Design the arm that carries a front motor of a folding quadcopter and swings back by hand for packing. Datum: hinge axis at x = y = 0, lower deck z = 0, motor axis at x = 80. The hinge post is 5.7 across between decks 8 apart. Stop walls 4.4 either side of the centreline end a 102° swing. A sprung pawl, nose radius 1.3, presses inward with up to 18 N between z = 3.9 and 7.7; it stands 231° from the arm when open, 129° when folded.

The motor's base is 15 across with two M1.6 holes 10 apart; its 17 mm bell starts 3.9 above the base. Three 0.9 mm leads must reach the body hidden, behind a 1 mm strip screwed on underneath at (20, −0.6) and (56, −0.6). The floor is 22 below the deck, and this end stands on it. Loads at the motor: 0.7 N thrust, 9 N·mm torque, 5 N handling. Yearly need: 400,000.

Handling governs: 5 N at 80 mm is 400 N·mm at the hinge. The arm is one ABS moulding, with barrel, beam, motor cup and leg together, since joints at this size would cost weight and labour.

The beam is 9 mm wide and hollow from below for the leads. They would cut the root through where they pass round the hub, so a gusset above them ties the flanks to the barrel. About 9 x 3.7 mm remains there: 378 / 20.5 = 18 MPa, under half of ABS's yield.

Two V notches in the barrel hold the arm open and folded. Each lies 3° past its stop, so the pawl presses the arm against the wall.

In the cup, three lands centre the motor and two slots let air up to the windings. The rim ends 0.8 mm below the bell. The hollow leg tapers down to the floor, 22 mm below the deck.

CAD program (CadQuery, mm):

```python
"""Front arm."""

from math import hypot, radians, tan
import cadquery as cq

SMALL_WALL = 1.1  # the cup's floor, the leg and the beam's roof
RIB = 1
DRAFT = 1
THROUGH = 1.9
WELL = 3.7
SEAT = 1.2
SMALL_PILOT = 1.1
SMALL_BOSS = 3.2
ARM_L = 80
FRONT_PIVOT = (25, -42.8, 22)
FRONT_FOLD = 102
BARREL_R = 6.2
BARREL_H = 7.6
BORE_D = 5.9
HUB_R, HUB_H, GROOVE_H = 3.9, 7.8, 3.7
GUSSET_X = (4.4, 9)  # between these the channel's roof rises from the groove's height
DROOP = 1.2
BEAM_W, SHOULDER_H = 9, 5.7
BEAM = [  # x, top, bottom, width of the channel
    (3.5, 7.3, 1.2, 7.2),
    (8, 7.3, 1.2, 4.4),
    (12.5, 7.3, 1.2, 4.4),
    (17, 7.3, 0, 6.6),
    (63, 7.3, 0, 6.6),
    (66.5, 6.5, 0, 6.6),
    (73.5, 6, 0, 6.6),
]
FLARE = [(62, 4.2, 0), (71.8, 4.7, 6), (75, 7.2, 0)]  # blends the beam into the cup
COVER_SCREWS, COVER_SEAT = [(20, -0.6), (56, -0.6)], (1.2, 2.2)  # places; heights of the head's seat and of the boss
CUP = [(8.5, -3), (8.9, -2.5), (9.3, 3.6), (9.3, 4.5), (9.1, 4.9)]  # radius, z; the bell runs 0.8 above the rim
CUP_PIP = (55, -0.2, 3, 0.2)  # bearing, z, radius, height
CUP_VENT, CUP_VENT_R, CUP_VENT_AIM = (4.8, 2), 6, 35  # two slots in the floor's outer half, clear of the beam's root
LEG = [(-FRONT_PIVOT[2], 2.4, 1.8), (-2.5, 4.6, 3)]  # z, half length, half width
NOTCH = [(9, 3.9, 0), (4.9, 3.9, 0), (5.9, 2.5, 1.1), (4.2, 0, 0.7)]
NOTCH_LEAD = 3  # the notches lie this far past each stop, so that the pawl presses the arm against it
MOTOR_Z = 1.8
MOTOR_HOLES = 10


def both_sides(half):
    return half + [(-x, *rest) for x, *rest in half[::-1]]


def shifted(corners, by):
    """The corners of an anticlockwise outline, moved inward."""
    out, n = [], len(corners)
    for i, p in enumerate(corners):
        ways = [(b[0] - a[0], b[1] - a[1]) for a, b in ((corners[i - 1], p), (p, corners[(i + 1) % n]))]
        (ax, ay), (bx, bv) = [(x / hypot(x, y), y / hypot(x, y)) for x, y in ways]
        k = by / (1 + ax * bx + ay * bv)
        ease = max(p[2] - k * (ax * bv - ay * bx), 0.3) if p[2] else 0
        out.append((p[0] - k * (ay + bv), p[1] + k * (ax + bx), ease))
    return out


def eased(corners, place):
    """The edges of a closed outline with rounded corners; place puts each (u, v) in space."""
    n, points = len(corners), [cq.Vector(c[0], c[1], 0) for c in corners]

    def toward(i, k):
        way = points[k % n] - points[i]
        return points[i] + way.normalized() * min(corners[i][2], way.Length * (0.48 if corners[k % n][2] else 0.95))

    def at(p):
        return cq.Vector(*place(p.x, p.y))

    edges = []
    for i in range(n):
        if corners[i][2]:
            edges.append(cq.Edge.makeBezier([at(toward(i, i - 1)), at(points[i]), at(toward(i, i + 1))]))
        edges.append(cq.Edge.makeLine(at(toward(i, i + 1)), at(toward((i + 1) % n, i))))
    return edges


def ruled(outlines):
    """A solid that runs straight from each outline to the next; its flat faces are true planes."""
    faces = [cq.Face.makeFromWires(cq.Wire.assembleEdges(o), []) for o in (outlines[0], outlines[-1])]
    for near, far in zip(outlines, outlines[1:]):
        for a, b in zip(near, far):
            p = [a.startPoint(), a.endPoint(), b.endPoint(), b.startPoint()]
            flat = a.geomType() == "LINE" and abs((p[1] - p[0]).cross(p[3] - p[0]).normalized().dot(p[2] - p[0])) < 1e-8
            if flat:
                faces.append(cq.Face.makeFromWires(cq.Wire.makePolygon(p, close=True), []))
            else:
                faces.append(cq.Face.makeRuledSurface(a, b))
    return cq.Workplane(obj=cq.Solid.makeSolid(cq.Shell.makeShell(faces)))


def along_z(u, v, w):
    return u, v, w


def tiered(corners, tiers, place=along_z):
    """A solid through one outline at several levels, each with its inset."""
    return ruled([eased(shifted(corners, inset), lambda u, v: place(u, v, w)) for w, inset in tiers])


def fin(x, y, tip, root, draft=DRAFT):
    """A rib or block that has the given size at its tip and widens toward its root."""
    corners = [(x[0], y[0], 0), (x[1], y[0], 0), (x[1], y[1], 0), (x[0], y[1], 0)]
    return tiered(corners, [(tip, 0), (root, -abs(root - tip) * tan(radians(draft)))])


def pin(at, d, tip, root, draft=0.7):
    """A round boss, well or hole that is d across at its tip and widens toward its root."""
    h = abs(root - tip)
    cone = cq.Solid.makeCone(d / 2, d / 2 + h * tan(radians(draft)), h, cq.Vector(*at, tip), cq.Vector(0, 0, root - tip))
    return cq.Workplane(obj=cone)


def lathed(profile):
    """A solid of revolution about z through points (radius, z)."""
    return cq.Workplane("XZ").polyline(profile).close().revolve(360, (0, 0, 0), (0, 1, 0))


def screw_well(at, top, mouth):
    """A well from below, and the hole through its seat."""
    return pin(at, WELL, top - SEAT, mouth, 0.6).union(pin(at, THROUGH, top - SEAT - 1, top + 1))


def pilot(at, mouth, depth, d, draft=0.01):
    """A pilot hole with its lead-in."""
    return lathed(
        [(0, -1), (d / 2 + 0.25, -1), (d / 2 + 0.25, 0), (d / 2 + 0.02, 0.25), (d / 2 + 0.02 - draft * depth, depth), (0, depth)]
    ).translate((*at, mouth))


def underside(x):
    return 0.2 - (x - BEAM[0][0]) * tan(radians(DROOP))


def on_beam(x, y, h):
    return x, y, underside(x) + h


def beam():
    """A bar with bevelled upper edges, flared where it meets the cup."""
    w = BEAM_W / 2
    bar = ruled([
        eased(both_sides([(w - 0.1, low, 0), (w, SHOULDER_H, 0), (w - 1.3, top, 0)]), lambda y, h: on_beam(x, y, h))
        for x, top, low, _ in BEAM
    ])
    flare = [(x, -y, ease) for x, y, ease in FLARE] + FLARE[::-1]
    return bar.union(tiered(flare, [(0, 0.1), (SHOULDER_H, 0)], place=on_beam))


def leg(wall=0):
    (z, a, b), root = LEG
    levels = [(z + wall, a, b), (root[0] + 2 * wall, *root[1:])]
    return ruled([
        eased(both_sides([(a - wall, wall - b, 1.4 - wall), (a - wall, b - wall, 1.4 - wall)]), lambda x, y: (ARM_L + x, y, z))
        for z, a, b in levels
    ])


def arm_channel():
    """The way of the motor's leads: along the beam, under a gusset that ties the beam's flanks to the barrel, and round the hub in a groove."""
    way = ruled([
        eased(both_sides([(w / 2 + 0.1, -4, 0), (w / 2 - 0.05, 4.2, 0), (w / 2 - 0.8, top - SMALL_WALL, 0)]), lambda y, h: on_beam(x, y, h))
        for x, top, _, w in BEAM
    ])
    groove = pin((0, 0), 2 * BARREL_R - 2.25, GROOVE_H, -1).union(fin((-9, 0.6), (-9, 9), GROOVE_H, -1))
    side = [(0, GROOVE_H), (GUSSET_X[0], GROOVE_H), (GUSSET_X[1], BARREL_H), (0, BARREL_H)]
    gusset = cq.Workplane("XZ").polyline(side).close().extrude(BEAM_W, both=True)
    return way.cut(gusset).union(groove).cut(pin((0, 0), 2 * HUB_R, -2, 8, 0.6))


def cup_room():
    floor = CUP[0][1] + SMALL_WALL
    room = lathed([(0, floor), (7.75, floor), (8.1, 6), (0, 6)]).translate((ARM_L, 0, 0))
    for s in (1, -1):
        pad = [(ARM_L - 2.8, s * 2.2, 2.5), (ARM_L + 2.8, s * 2.2, 2.5), (ARM_L + 2.8, s * 9, 0), (ARM_L - 2.8, s * 9, 0)]
        room = room.cut(tiered(pad[::s], [(MOTOR_Z, 0), (-3, -0.1)]))
    for a in (0, 120, 240):  # centre the motor's base
        land = fin((7.6, 9), (-0.6, 0.6), MOTOR_Z + 1.5, -3)
        room = room.cut(land.rotate((0, 0, 0), (0, 0, 1), a).translate((ARM_L, 0, 0)))
    return room.cut(fin((ARM_L + 5.5, ARM_L + 9), (-0.5, 0.5), MOTOR_Z, -3)).union(leg(SMALL_WALL))


def cup_pip():
    (r0, z0), (r1, z1), (_, z, ball, high) = *CUP[1:3], CUP_PIP
    wall = r0 + (r1 - r0) * (z - z0) / (z1 - z0)
    return cq.Workplane(obj=cq.Solid.makeSphere(ball, cq.Vector(wall + high - ball, 0, z), cq.Vector(1, 0, 0), 45, 90, 360))


r = BARREL_R
part = lathed([(0, 0), (r - 0.1, 0), (r, SHOULDER_H + 0.2), (r - 0.03, BARREL_H), (HUB_R, BARREL_H), (HUB_R, HUB_H), (0, HUB_H)])

# the pawl snaps into one notch when the arm is open, and into the other when it is folded
outline = eased(NOTCH + [(x, -y, ease) for x, y, ease in NOTCH[-2::-1]], lambda x, y: (x, y, GROOVE_H - 0.5))
notch = cq.Workplane(obj=cq.Solid.extrudeLinear(cq.Wire.assembleEdges(outline), [], cq.Vector(0, 0, BARREL_H)))
for s in (1, -1):
    part = part.cut(notch.rotate((0, 0, 0), (0, 0, 1), 180 + s * (FRONT_FOLD / 2 + NOTCH_LEAD)))

part = part.union(beam())
part = part.union(lathed([(0, CUP[0][1]), *CUP, (0, CUP[-1][1])]).translate((ARM_L, 0, 0)))
for s in (1, -1):
    part = part.union(cup_pip().rotate((0, 0, 0), (0, 0, 1), s * CUP_PIP[0]).translate((ARM_L, 0, 0)))
part = part.union(leg()).cut(cup_room()).cut(arm_channel())

for x, y in COVER_SCREWS:
    low, roof = underside(x) + COVER_SEAT[1], underside(x) + BEAM[0][1] - 0.6
    part = (
        part.union(pin((x, y), SMALL_BOSS, low, roof))
        .union(fin((x - RIB / 2, x + RIB / 2), (-BEAM[-1][3] / 2 - 0.2, y), low, roof - 0.6))
        .cut(pilot((x, y), low, 3.7, SMALL_PILOT))
    )

for s in (1, -1):
    part = part.cut(screw_well((ARM_L, s * (MOTOR_HOLES / 2)), MOTOR_Z, -4))

vents = (
    cq.Workplane("XY", origin=(ARM_L, 0, CUP[0][1]))
    .polarArray(CUP_VENT_R, -CUP_VENT_AIM, 2 * CUP_VENT_AIM, 2)
    .slot2D(*CUP_VENT, 90)
    .extrude(SMALL_WALL)
)
bore = lathed([(0, -1), (BORE_D / 2 + 0.35, -1), (BORE_D / 2 + 0.35, 0), (BORE_D / 2 + 0.05, 0.4), (BORE_D / 2 - 0.02, BARREL_H + 1), (0, BARREL_H + 1)])

result = part.cut(vents).cut(bore)
```
